Job: connect a vacuum's brush roller to its gearbox, so that the owner can take the roller off without tools to cut hair away.

Datum is the end of the roller's core; positive goes into the core. The core is 22 mm in diameter, with a 10.6 mm square hole and four open slots near its rim. The slots hold the sweeping strips, which must not creep out. The gearbox shaft ends in a 7 mm square with its corners trimmed. It starts at -2.6, is nearly straight to 0, then tapers by 5 degrees a side to its end at 5.5. The shaft's round journal ends at -2.2 and must not rub. Round it stands the gearbox's fixed boss, 17.6 across, which ends at -2.3.

To come off, the roller swings down by about 8 degrees at its far end and is then drawn away. Its far flange, also 24 across, ends at 166. The brush housing's end wall starts at 166.5 at its foot, leans in by 0.6 degrees toward its top and reaches 12.2 below the axis, and the flange must pass under it. Peak torque is 0.25 N m at 1,100 rpm, in dust and hair. The part stays in the roller. 500,000 a year.

Acetal suits a socket that slides on and off a shaft for years: it is slippery and tough. It is moulded with an edge gate on the flange, away from both fits.

The flange is 24 mm across, 1.5 thick within a 12 mm circle and 1.2 outside it. It covers the core's slots, so the strips cannot creep out, and stays 0.7 clear of the journal. The plug is 10.66 mm square and 8 long, pressed into the core's 10.6 mm hole, with 1 mm corners and a 0.4 mm chamfer to start it.

The socket is 7.2 mm square at its floor and 7.5 mm deep from the flange's face, so the shaft stops 0.5 short of the floor. It widens slightly outward, and with the shaft's taper that lets the socket tilt off the shaft. With a plain flange 2 thick, the roller as a whole would jam on its way down. From 8.8 below the axis, where this flange meets the gearbox's boss, to 11.3 above it at the far flange, it would measure √(168² + 20.1²) = 169.2 mm, and boss and end wall are only 168.8 apart. With the flange 1.2 thick there, it measures √(167.2² + 20.1²) = 168.4. From the edge of the thicker middle, 6 below the axis, it measures √(167.5² + 17.3²) = 168.4 too. That leaves 0.4 clear at the wall's foot, and 0.3 higher up, where the wall leans in. The middle is thicker for the socket's hold on the straight part of the square: about 1.2 mm, where the plain flange would give 1.7. The gap to the boss is 1.1 at the rim instead of 0.3 and lets in more hair, which the owner reaches once the roller is off. A 45 degree lead-in at the mouth helps the owner find the square again. Each corner carries 250 ÷ (4 × 3.3) = 19 N, with about 1.7 mm of wall behind it.

CAD program (FreeCAD, mm):

```python
"""Drive cap."""

import math

import FreeCAD as App
import Part
from FreeCAD import Vector

DRAFT = 0.6  # ribs, bosses and bores
PRESS = 0.06  # interference in plastic
CORE_BORE = 10.6
BRUSH_SQUARE = 7.0
SOCKET_DEEP = 7.5
SOCKET_PLAY = 0.2


def square(across, z):
    a = across / 2
    return Part.makePolygon([Vector(-a, -a, z), Vector(a, -a, z), Vector(a, a, z), Vector(-a, a, z), Vector(-a, -a, z)])


def drafted(across, z0, z1, draft=DRAFT):
    """A square at z0, extruded to z1 and narrowing on the way."""
    end = across - 2 * abs(z1 - z0) * math.tan(math.radians(draft))
    return Part.makeLoft([square(across, z0), square(end, z1)], True, True)


def rod(d, z0, z1):
    return Part.makeCylinder(d / 2, z1 - z0, Vector(0, 0, z0))


CAP_T, CAP_D, CAP_PLUG = 1.5, 24.0, 8.0
RIM_T, MIDDLE_D = 1.2, 12.0  # the flange is thinner outside its middle, so that the tilted roller clears the gearbox's boss


def roller_cap(*hollows):
    """A flange under z = 0 that shuts the core's slots, and a square plug."""
    across = CORE_BORE + PRESS
    plug = Part.makeBox(across, across, CAP_PLUG, Vector(-across / 2, -across / 2, 0))
    plug = plug.makeFillet(1, [e for e in plug.Edges if abs(e.CenterOfMass.z - CAP_PLUG / 2) < 1e-3])
    plug = plug.makeChamfer(0.4, [e for e in plug.Edges if abs(e.CenterOfMass.z - CAP_PLUG) < 1e-3])
    cap = rod(CAP_D, -RIM_T, 0).multiFuse([rod(MIDDLE_D, -CAP_T, 0), plug]).removeSplitter()
    for hollow in hollows:
        cap = cap.cut(hollow)
    return cap.removeSplitter()


def make_drive_cap():
    """The socket turns the roller: 19 N on each corner of the square at 0.25 N m. To come off the shaft, it tilts by about 8 degrees as the roller's far end swings down."""
    socket = BRUSH_SQUARE + SOCKET_PLAY
    return roller_cap(drafted(socket, SOCKET_DEEP - CAP_T, -CAP_T, -DRAFT), drafted(socket + 0.8, -CAP_T, 0.5 - CAP_T, 45))


result = make_drive_cap()
Part.show(result)
```
